Under a steel plate on a sweeper robot's brush arm, two lugs guide a sliding 20 mm rod that lets the arm give when it hits a post. The rod's axis lies 48 mm below the plate, to which the lugs are welded, and each lug holds a flanged bush of 23 mm outside diameter with a 15 mm long body; a spring 30 mm in diameter bears on the face of the rear lug with up to 640 N along the rod, and the arm's drive can pull that lug forward with 750 N. Road spray reaches them, and with four in each robot the shop makes 800 a year.

The bush sets the thickness. A 15 mm plate supports its whole body, so the rod cannot tilt the bush in a short seat.

That thickness also carries the loads along the rod. At the weld the largest gives 750 × 0.048 = 36 N m. The section of 36 × 15 mm has 1,350 mm³, so the stress is 27 MPa, and S235 is ample.

The 36 mm width leaves 3 mm beyond the spring on each side and 6.5 mm of metal beside the bore. Below the axis the lug ends after 18 mm, with 12 mm corner radii. Its top is square and flat for the weld.

I cut it by laser from plate, with the bore at 21 mm: the program draws the finished 23 mm, which would leave the reamer nothing to cut. Welding would pull two finished bores out of line, so both are bored in line afterwards and reamed to 23 mm together. One shape serves both places.

The part in CadQuery (millimetres):

```python
"""Recoil lug, drawn lying flat: z is the rod's axis, and +y points up to the steel plate."""

import cadquery as cq

KNUCKLE_Z = 164
KNUCKLE_T = 40
SHOULDER_Z = 258
LUG_T = 15
LUG_W = 36

RAM_Z = KNUCKLE_Z + KNUCKLE_T + 6

half, top = LUG_W / 2, SHOULDER_Z - RAM_Z

result = (
    cq.Workplane("XY", origin=(0, -half, 0))
    .box(LUG_W, half + top, LUG_T, centered=(True, False, False))
    .edges("|Z").edges("<Y").fillet(12)
    .faces(">Z").workplane(origin=(0, 0, 0)).hole(23)
)
```
